- Link of a small robot arm, straddling a joint. 3,000 a year.
- Datum: the joint's axis and the arm's middle plane.
- Drive side: a servo horn's face 26 mm from the middle plane, four M3 holes on a 14 mm circle, torque up to 1.27 N m.
- Other side: a flanged ball bearing, 3 × 8 × 4 mm, flange 9.5 mm across and about 1 mm thick. Its inner ring rests on a face 25 mm from the middle plane.
- Far end: a flat face 52 mm from the axis, square to the arm, bolted to the next bracket by four M3 screws on a 14 mm circle. Nuts inside are 2.4 mm high.
- The joint's body sweeps a 42 mm radius between the two sides.
- With the link level, a deck lies 14.5 mm below the axis.
- Up to four flat leads run along the drive side, held by 2.5 × 1 mm ties.

One U of 2 mm aluminium 5052 joins both sides of the joint to the next link. It is laser-cut, and both legs are bent up on a press brake.

The legs' inner faces are 52 mm apart, so one lies on the horn. On the other the bearing's flange sits outside, and its 3 mm body passes through the 2 mm leg to the resting face. Both legs get the same 7.99 mm seat, reamed in line after bending, for a light press on the 8 mm bearing. The anodising is kept off the seats.

The legs are 25 mm wide with round ends, so a level link clears the deck by 2 mm. The drive torque twists the web on its way to the bolts: beside a 3.2 mm hole that gives 3 × 1,270 / (21.8 × 2²) = 44 MPa, far below yield. Between the web's nuts and the sweeping body 5.6 mm remain, room for the screws' ends. The hole 36 mm from the axis takes the cable tie.

The model, in FreeCAD:

```python
"""Long U. z = 0 is the web's outer face, with the legs up; the joint's axis runs along y at z = 52, and y = 0 is the arm's middle plane."""

import math
import FreeCAD as App
import Part
from FreeCAD import Vector

SHEET = 2  # thickness
BEND_R = SHEET
M3_HOLE = 3.2
PATTERN_R, PATTERN_BORE = 7, 8  # standard servo horn pattern: four holes on a 14 circle
U_SPAN, U_W, U_REACH = 56, 25, 52
U_LEG_HOLES = (20, 36)  # from the pivot
U_WEB_HOLE = 19
U_SMALL_HOLE = 2  # four more on each pattern's circle, for other horns
U_SEAT, SEAT_CHAMFER = 7.99, 0.3  # reamed for the flanged bearing
BEND = BEND_R + SHEET  # a bend's outer radius


def polar(radius, degrees):
    return radius * math.cos(math.radians(degrees)), radius * math.sin(math.radians(degrees))


PATTERN = [polar(PATTERN_R, 90 * k) for k in range(4)]


def horn_pattern(bore=PATTERN_BORE, small=None):
    """The holes that every bracket shares with the servo horn."""
    holes = [(0, 0, bore)]  # x, y, diameter
    holes += [(x, y, M3_HOLE) for x, y in PATTERN]
    if small:
        holes += [(*polar(PATTERN_R, 45 + 90 * k), small) for k in range(4)]
    return holes


def bent_corner(side, radius):
    """Arc of a right-angle bend, from the leg down to the web."""
    y, z = U_SPAN / 2 - BEND, BEND
    dy, dz = polar(radius, -45)
    return Part.Arc(
        Vector(0, side * (y + radius), z),
        Vector(0, side * (y + dy), z + dz),
        Vector(0, side * y, z - radius),
    ).toShape()


WEB_HOLES, LEG_HOLES = horn_pattern(small=U_SMALL_HOLE), horn_pattern(U_SEAT, U_SMALL_HOLE)
WEB_HOLES += [(0, -U_WEB_HOLE, M3_HOLE), (0, U_WEB_HOLE, M3_HOLE)]
LEG_HOLES += [(0, -along, M3_HOLE) for along in U_LEG_HOLES]

# the bent sheet, seen along x, with spare width and height
outer, inner = U_SPAN / 2, U_SPAN / 2 - SHEET
flat = U_SPAN / 2 - BEND
top = U_REACH + U_W
section = Part.Wire([
    Part.makeLine(Vector(0, -outer, top), Vector(0, -outer, BEND)),
    bent_corner(-1, BEND),
    Part.makeLine(Vector(0, -flat, 0), Vector(0, flat, 0)),
    bent_corner(1, BEND),
    Part.makeLine(Vector(0, outer, BEND), Vector(0, outer, top)),
    Part.makeLine(Vector(0, outer, top), Vector(0, inner, top)),
    Part.makeLine(Vector(0, inner, top), Vector(0, inner, BEND)),
    bent_corner(1, BEND_R),
    Part.makeLine(Vector(0, flat, SHEET), Vector(0, -flat, SHEET)),
    bent_corner(-1, BEND_R),
    Part.makeLine(Vector(0, -inner, BEND), Vector(0, -inner, top)),
    Part.makeLine(Vector(0, -inner, top), Vector(0, -outer, top)),
])
sheet = Part.Face(section).extrude(Vector(2 * U_W, 0, 0))
sheet.translate(Vector(-U_W, 0, 0))

# the round-ended outline of the legs, seen along y
low_left, low_right = Vector(-U_W / 2, -U_SPAN, -SHEET), Vector(U_W / 2, -U_SPAN, -SHEET)
left, right = Vector(-U_W / 2, -U_SPAN, U_REACH), Vector(U_W / 2, -U_SPAN, U_REACH)
outline = Part.Wire([
    Part.makeLine(left, low_left),
    Part.makeLine(low_left, low_right),
    Part.makeLine(low_right, right),
    Part.Arc(right, Vector(0, -U_SPAN, U_REACH + U_W / 2), left).toShape(),
])
bracket = sheet.common(Part.Face(outline).extrude(Vector(0, 2 * U_SPAN, 0)))

drills = [Part.makeCylinder(d / 2, 3 * SHEET, Vector(x, y, -SHEET)) for x, y, d in WEB_HOLES]
drills += [
    Part.makeCylinder(d / 2, 2 * U_SPAN, Vector(x, -U_SPAN, U_REACH + y), Vector(0, 1, 0))
    for x, y, d in LEG_HOLES
]
bracket = bracket.cut(drills).removeSplitter()

seats = [
    e for e in bracket.Edges
    if isinstance(e.Curve, Part.Circle)
    and abs(e.Curve.Radius - U_SEAT / 2) < 0.001
    and abs(abs(e.Curve.Center.y) - U_SPAN / 2) < 0.001
]
bracket = bracket.makeChamfer(SEAT_CHAMFER, seats)

result = bracket
Part.show(result)
```
